In a hollow robot drive the motor's magnets need a carrier on the shaft. Datum: the rear face of the rear ball bearing, z = 0, rearward positive.

- Shaft: 24.96 mm across, with a key 3 mm wide that stands 1.5 mm out of it, from z = 7.5 to beyond 20. Toward the bearing it widens from z = 1, and from z = 0.5 on it is the bearing's seat, 25.012 mm across.
- Magnet ring: 38 mm bore, 43.2 mm outside, z = 4.5 to 18. Its flux closes through the carrier.
- Bearing: its inner ring is 28.8 mm outside, and its outer ring starts at 28.9. The shaft's thrust must pass into the inner ring alone.
- A fixed wall with a 33 mm hole lies between z = 0 and 1.5; the winding's bore is 44 mm.
- The brake's disc follows at z = 18.5.
- Up to 2 N m, both ways, at 3,400 rpm.
- Needed: 1,800 a year.

The flux has to close behind the magnets, which rules out aluminium. C45 steel carries it, through 6.5 mm of metal between shaft and magnets. The shape is turned, and the keyway is broached right through.

The magnets slide on a 37.96 mm seat and are bonded. A small lip, 41 mm across, stops them at z = 4.5, inside the magnets' own diameter and so well clear of the winding.

Toward the bearing a sleeve 31 mm across goes through the fixed wall's hole with 1 mm to spare. It is that thick to close over the keyway. At 31 mm it would also touch the bearing's outer ring, so its last millimetre is cut down to 28 mm and meets only the inner ring.

The key takes 2 N m / 12.5 mm = 160 N on about 14 mm², or 11 MPa. Retaining compound in the 0.04 mm of play holds the yoke along the shaft, and with it the thrust. Over the last 0.3 mm the 25 mm bore is up to 0.012 mm tight on the bearing's seat, so the yoke is pressed home until it meets the inner ring.

CAD program (build123d, mm):

```python
"""Rotor yoke 20. The brief's datum, the bearing's rear face, is at z = 1.5 here, and rearward is -z."""

import math
from dataclasses import dataclass
from build123d import *

LEAD_IN = 0.5
FIT = 0.04


@dataclass(frozen=True)
class Actuator:
    """z = 0 is the face that the frame's flange sits on, the output looks along +z, and the leads leave toward +x."""
    d: float  # reducer and flange
    ring_pcd: float
    ring_h: float
    screw: int
    out_d: float  # circular spline
    out_pcd: float
    length: float  # of the reducer
    flex_d: float
    wave_h: float
    flange: float
    frame_d: float
    shaft: float
    bore: float
    bearing: int
    bearing_d: float
    stator_d: float
    gap_d: float
    stator_l: float
    brake_l: float
    watts: int
    brake_nm: float
    lead_d: float  # the motor's three-core lead
    grams: tuple  # reducer, stator, magnets, brake

    top = property(lambda a: a.flange + a.length)  # the output face
    wave_z = property(lambda a: a.top - 1.5 - a.wave_h)
    hub_z = property(lambda a: a.wave_z - WAVE_WEB - 1)
    seat_z = property(lambda a: a.hub_z - 2 * BEARING_W - SEAL_W)
    rotor_z = property(lambda a: -a.stator_l - 1)
    frame_z = property(lambda a: a.rotor_z - 9)
    brake_z = property(lambda a: a.rotor_z - 1 - a.brake_l)
    cap_z = property(lambda a: a.brake_z - CAP_L)
    cap_pcd = property(lambda a: (a.frame_d + a.stator_d) / 2)
    wave_pcd = property(lambda a: a.shaft + 7)
    magnet_d = property(lambda a: a.gap_d - 6)
    tube_d = property(lambda a: a.bore - 1)
    lead_r = property(lambda a: a.stator_d / 2 - 5)
    board_in = property(lambda a: a.shaft / 2 + 3.5)
    board_out = property(lambda a: min(a.stator_d / 2 - 1, a.board_in + 20))
    board_pcd = property(lambda a: 2 * a.board_out - 9.5)
    disc_d = property(lambda a: a.shaft + 20)
    earth_x = property(lambda a: math.sqrt(a.cap_pcd ** 2 / 4 - EARTH_SCREW_Y ** 2))
    hub_end = property(lambda a: a.brake_z - DISC_Z - DISC_T - HUB_L)
    key_z = property(lambda a: a.rotor_z - 7 + KEY_L / 2)


SIZES = {20: Actuator(90, 84, 16, 3, 70, 62, 28.5, 50, 7.5, 5, 78, 25, 20, 6805, 37, 66, 44, 16, 14, 200, 0.8, 3.5, (810, 190, 35, 260)),
         25: Actuator(110, 102, 20, 4, 85, 77, 34, 62, 8.5, 6, 94, 30, 25, 6806, 42, 82, 54, 19, 15, 400, 1.6, 4, (1310, 360, 55, 420)),
         32: Actuator(142, 132, 25, 5, 110, 100, 42, 81, 11, 7, 122, 40, 33, 6808, 52, 110, 72, 24, 17, 700, 3.2, 4.5, (2940, 830, 95, 850)),
         40: Actuator(170, 158, 28, 6, 135, 122, 49, 100, 13, 8, 146, 50, 43, 6810, 65, 134, 88, 30, 20, 800, 5, 4.5, (5100, 1540, 150, 1500))}
BEARING_W = 7
SEAL_W = 4
WAVE_WEB = 4
CAP_L = 15
KEY_W, KEY_L, KEY_DEPTH = 3, 18, 1.5
SLEEVE_WALL, SLEEVE_NOSE = 3, 1.5  # of a yoke: over its keyway, and where it bears on the inner ring
DISC_Z = 6
DISC_T = 1
HUB_L = 5
EARTH_SCREW_Y = 15


def chamfered(points):
    """A closed outline of (radius, height) points; a third number chamfers that corner."""
    out = []
    for before, (r, z, *cut), after in zip(points[-1:] + points, points, points[1:] + points[:1]):
        for other in (before, after) if cut else ():
            t = cut[0] / math.hypot(other[0] - r, other[1] - z)
            out.append((r + (other[0] - r) * t, z + (other[1] - z) * t))
        out += [] if cut else [(r, z)]
    return out


def spun(points, at=Plane.XY):
    """The solid of revolution about a plane's normal through (radius, height) points."""
    with BuildPart() as solid:
        with BuildSketch(Plane.XZ):
            with BuildLine():
                Polyline(chamfered(points), close=True)
            make_face()
        revolve(axis=Axis.Z)
    return solid.part.moved(at.location)


def slab(x, y, z, at=Plane.XY):
    """A box between two values on each axis."""
    return Solid.make_box(x[1] - x[0], y[1] - y[0], z[1] - z[0]).moved(at.location * Pos(x[0], y[0], z[0]))


def yoke_outline(a):
    r, rim = a.shaft / 2, (a.magnet_d - FIT) / 2
    return [(r, a.rotor_z, LEAD_IN), (rim, a.rotor_z, LEAD_IN), (rim, -3), (rim + 1.5, -3), (rim + 1.5, -1.5, 0.3), (r + SLEEVE_WALL, -1.5), (r + SLEEVE_WALL, a.seat_z - 1, 0.3),
            (r + SLEEVE_NOSE, a.seat_z - 1), (r + SLEEVE_NOSE, a.seat_z, 0.3), (r, a.seat_z, 0.3)]


def keyway_to(a):
    return a.shaft / 2 + KEY_W - KEY_DEPTH + 0.1


size = 20

a = SIZES[size]
with BuildPart() as yoke:
    add(spun(yoke_outline(a)))
    add(slab((0, keyway_to(a)), (-KEY_W / 2, KEY_W / 2), (a.rotor_z - 1, a.seat_z + 1)), mode=Mode.SUBTRACT)

result = yoke.part
```
